A quadcopter stands on four of these legs, 240 a year, and lands on grass and gravel. Each slopes down at 44.5° from a socket under an arm; distances run along the leg from the arm's underside. The socket's slot is 3.4 mm high. It is 12.4 mm wide from its mouth at 23.5 mm up to 7 mm, then narrows to 4.9 mm at its end, 8 mm above the datum. One 2.9 mm screw crosses it at 11 mm. A foot slips over the lower end from 119 to 136 mm, in a pocket 3.4 mm high that narrows from 8.4 to 5.9 mm, and its sole meets the ground at 144 mm. A landing pushes each foot straight up with 55 N, which the leg must take without a lasting bend, while giving enough to soften the blow.

Of the 55 N, 39 N acts across the leg. At the socket's mouth the lever is 144 - 23.5 = 120.5 mm. The slot allows a leg 3 mm thick and 12 wide, so the stress is 39 × 120.5/18, about 261 MPa. 6061-T6 yields at about 275, too close; 7075-T6 yields at about 500. The leg is laser-cut from plate, tumbled and anodised.

Beyond the mouth the bending falls off toward the foot, so the width tapers from 12 to 8 mm. That saves weight and lets the foot rise about 9 mm under load.

Above the mouth a tapered tang fills the socket to its end, which gives a 31.5 mm grip. The 3.2 mm screw hole sits inside that grip, where the bending has already dropped; even with the hole taken out, the section sees about 216 MPa. The lower end narrows to 5.5 mm to enter the foot. The corners at both ends are rounded to 1.5 mm for easy entry.

The model, in FreeCAD:

```python
"""Leg."""

import FreeCAD as App
import Part
from FreeCAD import Vector

LEG_T, LEG_W, LEG_TIP_W, TENON_W, TENON_END = 3, 12, 8, 5.5, 136
SOCKET_END = 23.5
LEG_TOP, TANG_W, TANG_FOOT = -8, 4.5, 7  # the tapered tang reaches up into the arm's solid root
LEG_SCREW_S = 11
FOOT_S = 119
PLATE_HOLE = 3.2


def symmetric(edge):
    """A closed outline from its right half."""
    return [(x, -y) for x, y in edge] + edge[::-1]


edge = [(LEG_TOP, TANG_W), (TANG_FOOT, LEG_W), (SOCKET_END + 2, LEG_W), (FOOT_S, LEG_TIP_W), (TENON_END, TENON_W)]
points = [Vector(x, y, -LEG_T / 2) for x, y in symmetric([(s, width / 2) for s, width in edge])]
outline = Part.Face(Part.makePolygon(points + points[:1]))
leg = outline.extrude(Vector(0, 0, LEG_T))

# the upright edges at both ends
ends = [
    e
    for e in leg.Edges
    if abs(e.CenterOfMass.z) < 0.01
    and (abs(e.CenterOfMass.x - LEG_TOP) < 0.01 or abs(e.CenterOfMass.x - TENON_END) < 0.01)
]
leg = leg.makeFillet(1.5, ends)

leg = leg.cut(Part.makeCylinder(PLATE_HOLE / 2, LEG_T + 2, Vector(LEG_SCREW_S, 0, -LEG_T / 2 - 1)))

result = leg
Part.show(result)
```
